This part holds one rotor's drive together in a toy quadcopter. Its real job is the distance between two axes: the rotor at x 0 and the motor at x 5.85, for gears of module 0.3.

Heights are from the floor. The motor can is 7.0 across, comes in from below and ends at z 26.3; its pinion, 4.0 across, turns from z 27.1 up. Two bronze bushes, 3 across and 2 long with a 1.5 bore, sit on the rotor axis at z 22.6 to 24.6 and 26.0 to 28.0. The rotor's gear, 8.8 across, starts at z 27.6 and is hollow underneath, 5.8 across at its mouth and 0.7 deep.

All this stands in a cup with its floor at z 22.6 and walls at radius 5.4 about the rotor and 4.37 about the motor, joined by tangents. A 1.7 mm tapping screw enters 4.2 deep from below at x -3.5. The teeth push with 0.63 N, the motor gets warm, and the air may be damp. 800,000 a year.

Both axes belong in a single small moulding, so that 5.85 depends on one tool and not on an assembly. I take PA6: it is tough enough for press fits and for a tapping screw.

The can is held in a sleeve of 7.1 bore with three crush ribs that leave 6.8 between them. They take up the can's tolerance and centre it. A 0.8 plate stops its front face, and a 4.6 hole in it keeps clear of the pinion, which starts level with the plate's top. The bush seats are 2.88 for 3 mm, tight enough to hold when the nylon is warm and damp. Between the seats the bore is 1.9, clear of the shaft.

The upper bush stands in a boss 4.6 across that rises into the hollow gear. This brings the bearing closer to the tooth force without adding height. The screw has its own boss, 3.6 across, with a 1.35 pilot. A tab at the side carries the gate to where the cup is widest, 1.1 from its wall.

CAD program (build123d, mm):

```python
"""Gear frame. Grips the motor's can and carries both bushes, so that the gears' centre distance lies in one small piece."""

import math
from build123d import *

FLOOR = 0.8
DRAFT = math.tan(math.radians(0.6))
PLAY = 0.2  # between two mouldings
MODULE = 0.3
PINION_TEETH = 11
GEAR_TEETH = 28
MOTOR_X = MODULE * (PINION_TEETH + GEAR_TEETH) / 2
POD_Z = 21.8
POD_FLOOR = POD_Z + FLOOR
TUBE_Z = 5.3
MOTOR_D = 7
MOTOR_L = 20
MOTOR_Z = TUBE_Z + FLOOR + PLAY + MOTOR_L  # front face
SLEEVE_R = 4.3
SLEEVE_BORE = 7.1
CRUSH = 0.2  # three ribs stand this much inside the can's diameter
CRUSH_R = 0.4
PLATE_TOP = MOTOR_Z + FLOOR
PLATE_HOLE = 4.6
BUSH_D = 3
BUSH_L = 2
BUSH_PROUD = 0.2
BUSH_GRIP = 0.12  # the seats stay tight when the nylon is damp and warm
BEARING_R = 2.3
BEARING_TOP = PLATE_TOP + 0.7  # inside the gear's rim
DRIVE_SCREW_X = -3.5
GATE_TAB = (1.4, 1.2)  # wide and high: it carries the gate to where the cup is widest, and the gear hides it
PILOT_D = 1.35
CLEAR_D = 1.9
BOSS_D = 3.6


def spun(*profile):
    """A body of revolution about z from (radius, height) corners."""
    with BuildPart() as body:
        with BuildSketch(Plane.XZ):
            Polygon(*profile, align=None)
        revolve(axis=Axis.Z)
    return body.part


def pin(d, z0, z1):
    """A drafted round, d across at z0 and narrower at z1."""
    return spun((0, z0), (d / 2, z0), (d / 2 - DRAFT * abs(z1 - z0), z1), (0, z1))


def block(x0, x1, y0, y1, z0, z1, corner=0, lean=DRAFT):
    """A drafted block, of this outline at z0 and narrower at z1."""
    with BuildPart() as body:
        with BuildSketch(Plane.XY.offset(z0)) as outline:
            with Locations(((x0 + x1) / 2, (y0 + y1) / 2)):
                Rectangle(x1 - x0, y1 - y0)
            if corner:
                fillet(outline.vertices(), corner)
        extrude(amount=z1 - z0, taper=math.degrees(math.atan(lean)))
    return body.part


seat, bush = SLEEVE_BORE / 2, (BUSH_D - BUSH_GRIP) / 2
lower, upper = POD_FLOOR + BUSH_L, BEARING_TOP + BUSH_PROUD - BUSH_L
rib = spun((0, POD_FLOOR + 0.2), (0.1, POD_FLOOR + 0.2), (CRUSH_R, POD_FLOOR + 1), (CRUSH_R, MOTOR_Z), (0, MOTOR_Z))
with BuildPart() as frame:
    with Locations((MOTOR_X, 0)):
        add(pin(2 * SLEEVE_R, POD_FLOOR, PLATE_TOP))
    add(pin(2 * BEARING_R + 0.1, POD_FLOOR, BEARING_TOP))
    with Locations((DRIVE_SCREW_X, 0)):
        add(pin(BOSS_D, POD_FLOOR, PLATE_TOP))
    for x in (DRIVE_SCREW_X / 2 - 0.1, BEARING_R - 0.3):
        add(block(x - 1.2, x + 1.2, -1.3, 1.3, POD_FLOOR, PLATE_TOP))
    add(block(-GATE_TAB[0] / 2, GATE_TAB[0] / 2, BEARING_R - 0.3, SLEEVE_R, POD_FLOOR, POD_FLOOR + GATE_TAB[1]))
    with Locations((MOTOR_X, 0)):
        add(spun((0, POD_FLOOR), (seat + 0.1, POD_FLOOR), (seat, POD_FLOOR + 0.3), (seat, MOTOR_Z), (PLATE_HOLE / 2, MOTOR_Z), (PLATE_HOLE / 2, PLATE_TOP), (0, PLATE_TOP)), mode=Mode.SUBTRACT)
        with PolarLocations((MOTOR_D - CRUSH) / 2 + CRUSH_R, 3, start_angle=180):
            add(rib)
    add(spun((0, POD_FLOOR), (bush + 0.2, POD_FLOOR), (bush, POD_FLOOR + 0.3), (bush, lower), (CLEAR_D / 2, lower), (CLEAR_D / 2, upper),
             (bush, upper), (bush, BEARING_TOP - 0.3), (bush + 0.2, BEARING_TOP), (0, BEARING_TOP)), mode=Mode.SUBTRACT)
    with Locations((DRIVE_SCREW_X, 0)):
        add(spun((0, POD_FLOOR), (PILOT_D / 2 + 0.3, POD_FLOOR), (PILOT_D / 2 + 0.02, POD_FLOOR + 0.3), (PILOT_D / 2 - 0.03, PLATE_TOP), (0, PLATE_TOP)), mode=Mode.SUBTRACT)

result = frame.part
```
